Background: a stepper motor turns a ceramic valve disc through this stem, and the valve has to pull straight off the motor. Distances run from the thrust bearing's front face, forward positive.

- Thrust bearing: bore 8, outside 16, from -5 to 0. It pushes the stem forward with up to 165 N.
- Guide bush: bore 8, from -14.1 to -8.1.
- Motor coupling: slot 3 wide and 0.5 off centre, mouth at -15.1, floor at -22.1.
- Ceramic disc: back face at 5.5, with two holes for 2.5 pins, 2.8 deep, at radius 4.3 and at 15° and 165°. The slot's offset points to 0°.
- Seal: O-ring 12.5 x 2 in a track of 16.2 bore, centred at 2.75, squeezed about 15%.
- Torque 0.53 N m, both ways.
- Leaked reagent may reach it.

We build 800 valves a year.

The bearing thrust, the seal and the disc's pins all need a broad end, and the bush needs a slim one. So this is a flange 16 across and 5.5 thick on a 7.98 shank. Stainless 303 turns well and, passivated, stands occasional leaks.

A groove 2.5 wide with a 12.8 floor squeezes the ring by 0.3. The pin holes are reamed to 2.48 for a press fit and 3.5 deep, so 6 mm pins stand 2.5 proud, 0.3 short of the disc's hole floors. About 0.9 of steel is left between hole and groove.

The shank's end is milled to a blade 2.92 thick and 7 long. It has 0.08 play in the slot and stops 0.5 short of its floor, so it carries torque but no thrust. Being 0.5 off centre, it fits one way round only. At 0.53 N m the torsional stress is about 530 / (0.26 × 7.6 × 2.92²) = 31 MPa.

The model, in OpenSCAD:

```openscad
/*
Valve stem. z = 0 is the back of its flange, on the thrust bearing's front face.

Names that end in _X count from a point 44.5 behind it.
*/

$fn = 96;
eps = 0.01;

POINT = 0.3;  // length of a drill's point, as a share of its diameter
REAM_STOCK = 0.2;
REAM_ROOM = 0.6;  // drilled beyond the reamer
MOUTH = 0.3;  // chamfer of the flange's edges
LEAD_IN = 0.5;
DOWEL_D = 2.5;
DOWEL_L = 6;
DOWEL_GRIP = 0.02;  // interference of the pressed dowels
STATOR_X = 54;  // the sliding faces
ROTOR = [15, 4];  // diameter, thickness
FLANGE = [16, 5.5];
O_RING_GROOVE = [12.8, 2.5];  // the ring is squeezed 0.3, or 15%, fills 74% and runs in PFPE grease
THRUST = [8, 16, 5];  // F8-16M
SPRING_FITTED = 0.65;  // 121 N, 98 to 165 with the springs' scatter and the stack 0.2 long or short; 7 bar under the rotor's whole face lifts with 79 N
SPRINGS = 4;  // in series
SHIM = [8.2, 16, 0.5];
BUSH = [8, 10, 6];
STEM_D = 7.98;  // 8 f7
BLADE = [3, 7];  // thickness, length
BLADE_OFFSET = 0.5;  // the valve goes in one way only
DRIVE_PIN_R = 4.3;
DRIVE_PIN_ANGLES = [15, 165];  // not opposite, so that the rotor goes in one way only
DRIVE_PIN_PROUD = 2.5;
ROTOR_X = STATOR_X - ROTOR[1];
FLANGE_X = ROTOR_X - FLANGE[1];
THRUST_X = FLANGE_X - THRUST[2];
SPRING_X = THRUST_X - SPRINGS * SPRING_FITTED;
SHIM_X = SPRING_X - SHIM[2];
BUSH_X = SHIM_X - BUSH[2];
BLADE_X = BUSH_X - 0.5;  // root of the blade
BLADE_PLAY = 0.08;  // H11/d11 takes up the offset between motor and valve; with the drive pins' play the ceramic disc's flow groove stops within 0.1 of its port

function polar(r, angle) = [r * cos(angle), r * sin(angle)];

DRIVE_PINS = [for (a = DRIVE_PIN_ANGLES) polar(DRIVE_PIN_R, a)];

// A blind reamed hole, from z = 0 downward.
module reamed(d, deep) {
    drill = round((d - REAM_STOCK) * 10) / 10;
    drill_deep = deep + REAM_ROOM;
    rotate_extrude()
        polygon([
            [0, -drill_deep - POINT * drill],
            [drill / 2, -drill_deep],
            [drill / 2, -deep],
            [d / 2, -deep],
            [d / 2, eps],
            [0, eps]
        ]);
}

d = FLANGE[0];
thick = FLANGE[1];
root = BLADE_X - FLANGE_X;

// Flange with its O-ring groove, and the round stem behind it.
module turned() {
    end = root - BLADE[1];
    groove_r = O_RING_GROOVE[0] / 2;
    groove_low = (thick - O_RING_GROOVE[1]) / 2;
    groove_high = groove_low + O_RING_GROOVE[1];
    rotate_extrude()
        polygon([
            [0, end],
            [STEM_D / 2 - LEAD_IN, end],
            [STEM_D / 2, end + LEAD_IN],
            [STEM_D / 2, 0],
            [d / 2 - MOUTH, 0],
            [d / 2, MOUTH],
            [d / 2, groove_low],
            [groove_r, groove_low],
            [groove_r, groove_high],
            [d / 2, groove_high],
            [d / 2, thick - MOUTH],
            [d / 2 - MOUTH, thick],
            [0, thick]
        ]);
}

difference() {
    turned();

    // flats of the blade
    for (side = [-1, 1])
        translate([
            BLADE_OFFSET + side * (BLADE[0] - BLADE_PLAY + STEM_D) / 2,
            0,
            root - (BLADE[1] + eps) / 2
        ])
            cube([STEM_D, d, BLADE[1] + eps], center = true);

    for (p = DRIVE_PINS)
        translate([p[0], p[1], thick])
            reamed(DOWEL_D - DOWEL_GRIP, DOWEL_L - DRIVE_PIN_PROUD);
}
```
